At the rear of a magnetic piston, one part carries the air seal and joins the piston's core. Heights are from its rear face.
- Cylinder: 32 mm bore; bought seal for a groove 24 mm in floor diameter and 3.25 mm wide.
- In front, at 6.5: an 18.9 mm steel core, a ring magnet and a steel sleeve. No flux may pass between core and sleeve through this part.
- The core's spigot, 7.92 mm, reaches back to 3; an 8 x 1.5 O-ring seals round it.
- The sleeve's skirt has a 29 mm bore and ends at 5.7.
- An M5 screw with an 8.5 mm head clamps from behind.
- Parked position: a damper, 9.5 to 14 mm wide, touches at 0. A fixed steel boss of 21 mm rises to 4, hollow to 14 mm, its inner rim coned out to 18 mm at the top. Keep 0.5 mm from it.
- Thrust 483 N; 2,000 a year.

Steel here would short the magnet, so the holder is 6061-T6 aluminium, turned from bar.

The rim is 31.5 mm across and 5.5 mm high, with the standard seal groove in its middle and a 1.125 mm land on each side. A 28.92 mm pilot rises to 6.5 and centres the sleeve.

A ring recess, 22 mm wide and 4.5 mm deep, takes the fixed boss with 0.5 mm at side and top. That leaves 1 mm of wall behind the seal groove and 2 mm below the magnet. The recess surrounds a 13 mm hub, which lands on the damper. Its inner corner is sloped at 30 degrees to follow the boss's cone and thicken the root of the hub.

The core's socket is 8 mm wide and 4 mm deep, so the spigot ends 0.5 mm clear and the core seats on its shoulder. A counterbore of 12 x 1.1 mm then squeezes the 1.5 mm O-ring by 27%. Under the socket, 2.5 mm of metal takes the screw's clamp through a 5.5 mm hole.

The part in CadQuery (millimetres):

```python
"""Seal holder."""

from math import radians, tan
import cadquery as cq

EDGE = 0.3  # edge break and small lead-in
LEAD_IN = 0.5
PILOT_PLAY = 0.08  # off the diameter of each spigot, with room for the coats
PISTON_D = 31.5
CORE_SPIGOT_D = 8
SKIRT_BORE = 29
HOLDER_THICKNESS = 6.5
HOLDER_RIM = 5.5
HOLDER_HOLE = 5.5
SOCKET_DEPTH = 4
HUB_D = 13
RECESS_D = 22  # takes the latch disc's boss
RECESS_DEPTH = 4.5
DISH_WIDTH = 2  # cone of the recess and of the boss
DISH_ANGLE = 30
SEAL_GROOVE_D = 24  # standard groove 32 x 24 x 3.25 of compact pneumatic piston seals
SEAL_GROOVE_WIDTH = 3.25
CORE_GLAND_D = 12  # a counterbore in the holder instead of a face groove in the core
CORE_GLAND_DEPTH = 1.1
SEAL_LAND = (HOLDER_RIM - SEAL_GROOVE_WIDTH) / 2
DISH_RISE = DISH_WIDTH * tan(radians(DISH_ANGLE))


def rims(body, *places):
    """The round edges at each (diameter, height)."""
    return body.edges("%CIRCLE").filter(
        lambda e: any(abs(2 * e.radius() - d) < 1e-4 and abs(e.Center().z - z) < 1e-4 for d, z in places)
    )


seal_groove = (
    cq.Workplane("XY", origin=(0, 0, SEAL_LAND))
    .circle(PISTON_D / 2)
    .circle(SEAL_GROOVE_D / 2)
    .extrude(SEAL_GROOVE_WIDTH)
)
recess = (
    cq.Workplane("XZ")
    .polyline([
        (HUB_D / 2, 0),
        (RECESS_D / 2, 0),
        (RECESS_D / 2, RECESS_DEPTH),
        (HUB_D / 2 + DISH_WIDTH, RECESS_DEPTH),
        (HUB_D / 2, RECESS_DEPTH - DISH_RISE),
    ])
    .close()
    .revolve(360, (0, 0), (0, 1))
)

holder = (
    cq.Workplane("XY")
    .circle(PISTON_D / 2)
    .extrude(HOLDER_RIM)
    .union(cq.Workplane("XY").circle((SKIRT_BORE - PILOT_PLAY) / 2).extrude(HOLDER_THICKNESS))
    .cut(seal_groove)
    .faces(">Z").workplane()
    .cboreHole(HOLDER_HOLE, CORE_SPIGOT_D, SOCKET_DEPTH)
    .faces(">Z").workplane()
    .circle(CORE_GLAND_D / 2)
    .cutBlind(-CORE_GLAND_DEPTH)
    .cut(recess)
)
holder = rims(holder, (PISTON_D, 0)).chamfer(LEAD_IN)
holder = rims(holder, (PISTON_D, HOLDER_RIM), (SKIRT_BORE - PILOT_PLAY, HOLDER_THICKNESS)).chamfer(EDGE)
holder = rims(holder, (CORE_SPIGOT_D, HOLDER_THICKNESS - CORE_GLAND_DEPTH)).chamfer(EDGE)

result = holder
```
